Two ferrite magnets must be held in a motor can without adhesive, in 20,000 motors a year.
- Magnets: arcs of 124° centred at 0 and 180°, inner radius 12.5 mm, outer radius 17.09 mm, 30 mm long.
- At +90° each rests against a fixed stop. At −90° there is an open gap of 56° between them, and that is where this part works.
- The can's inner radius is 17.09 mm. A rotor of 12 mm radius turns inside.
- A stalled motor pushes each magnet round with about 6.4 N, in either direction. The magnets must not shift, and ferrite chips if it is struck or point-loaded.
- It goes in from the open end of the can, by hand.

The part has to push two faces apart and stay out of the rotor's way. A hairpin of round spring wire does both with one bend and no tooling beyond a bender.

The wire is 2 mm thick. Its legs are 18 mm long and lie along the magnets' edges, so they press on a line and not at a point. Seated, they touch magnet and can together, with their centres 13.3 mm apart, which wedges the hairpin outward. The bend is a half circle between them, and the whole piece is 25.7 mm long, inside the magnets' 30.

It lies flat in a plane 14.65 mm from the axis. The wire's inner side is then at 13.65 mm and clears the rotor by 1.65 mm.

It is bent wider than it sits: free, its legs splay by 6° in all and the centres of their ends stand 15.6 mm apart. Seating springs each end in by 1.16 mm, at about 22.6 N/mm. I estimate 26 N on each magnet, four times the push at stall; a sample should confirm it.

The part in CadQuery (millimetres):

```python
"""Magnet spring. A hairpin that spreads the magnets against the can's stops.

Drawn as seated; free, it is wider. The origin is the centre of the bend, 14.65 mm from the can's axis
toward -90 degrees (-y). z runs along the can, and the legs point along +z to its open end.
"""

from math import asin, degrees, radians, sin
import cadquery as cq

BODY_D = 36
CAN_T = 0.91
CAN_R = BODY_D / 2
CAN_IN_R = CAN_R - CAN_T
MAGNET_ARC = 124
SPRING_WIRE = 2
SPRING_LEG = 18
SPRING_SEAT_R = CAN_IN_R - SPRING_WIRE / 2
SPRING_ANGLE = 90 - MAGNET_ARC / 2 - degrees(asin(SPRING_WIRE / 2 / SPRING_SEAT_R))
SPRING_R = SPRING_SEAT_R * sin(radians(SPRING_ANGLE))

path = (
    cq.Workplane("XZ")
    .moveTo(-SPRING_R, SPRING_LEG)
    .lineTo(-SPRING_R, 0)
    .threePointArc((0, -SPRING_R), (SPRING_R, 0))
    .lineTo(SPRING_R, SPRING_LEG)
)

result = (
    cq.Workplane("XY", origin=(-SPRING_R, 0, SPRING_LEG))
    .circle(SPRING_WIRE / 2)
    .sweep(path)
)
```
